- Two of this part close round the metering core of a cast resin current transformer. They keep winding pull and resin shrinkage off the core, because pressure lowers its permeability.
- Datum: the ring's axis and mid-length plane.
- Core: uncut ring, 76 mm inside, 116 mm outside, 30 mm long. A 1 mm sponge ring, 78 mm inside and 114 mm outside, lies on each end face.
- Outside: 90 turns of 2 mm enamelled copper wire are wound straight onto the closed pair, in one even layer.
- A 2 mm earth wire leaves the core radially at mid-length.
- Room for the closed pair: bore at least 68 mm, outside at most 124 mm, length at most 38 mm.
- Hot epoxy is cast round the finished coil and cures at about 130 °C.
- 12,000 a year.

The core must float while wire and resin press from outside, so the case is a stiff shell with a gap inside.

- **Material:** glass-filled PBT stays solid at the 130 °C cure. It also insulates: a metal shell closed round the ring's section would be a shorted turn.
- **Split:** each half is a ring-shaped trough, glued rim to rim at mid-length. The halves are identical, so one injection mould makes all 12,000. The turns pass round the section and pull the joint shut.
- **Gap:** the trough is 16 mm deep for 15 mm of core, which leaves 1 mm for the sponge. The sides clear the core by 1 mm at the rim and about 0.7 mm near the floor, because of the 1° draft.
- **Wall:** 2 mm throughout. The closed bore is 70 mm, where 90 turns lie at π × 68 / 90 = 2.4 mm, enough for 2 mm wire.
- **Edges:** a 3 mm outer radius keeps the wire off a sharp corner. The 1 mm inner radius keeps the corner 2 mm thick.
- **Earth wire:** a half-round notch in each rim forms a 2 mm hole.

The part in CadQuery (millimetres):

```python
"""Core case. Two are glued rim to rim; they keep the wire's pull and the resin's shrinkage off the metering core."""

import cadquery as cq

CORE_ID = 76
CORE_OD = 116
METERING_W = 30
CUSHION, WINDING, SCREEN = 3, 3, 1
CASE_T = 2
CASE_DRAFT = 1
TAPED = CUSHION + WINDING + SCREEN
EDGE = 0.5
EARTH_D = 2


def radial(d):
    """The room of a lead that leaves a coil toward -y."""
    return cq.Workplane("XZ").workplane(offset=CORE_OD / 2 - EDGE).circle(d / 2).extrude(2 * TAPED)


def trough(build):
    """Half of the metering core, grown by build and drafted."""
    width = (CORE_OD - CORE_ID) / 2 + 2 * build
    height = METERING_W / 2 + build
    profile = (
        cq.Sketch()
        .push([((CORE_ID + CORE_OD) / 4, height / 2)])
        .trapezoid(width, height, 90 - CASE_DRAFT)
        .reset()
        .vertices(">Y")
        .fillet(build)
    )
    return cq.Workplane("XZ").placeSketch(profile).revolve(360, (0, 0, 0), (0, 1, 0))


result = trough(CUSHION).cut(trough(CUSHION - CASE_T)).cut(radial(EARTH_D))
```
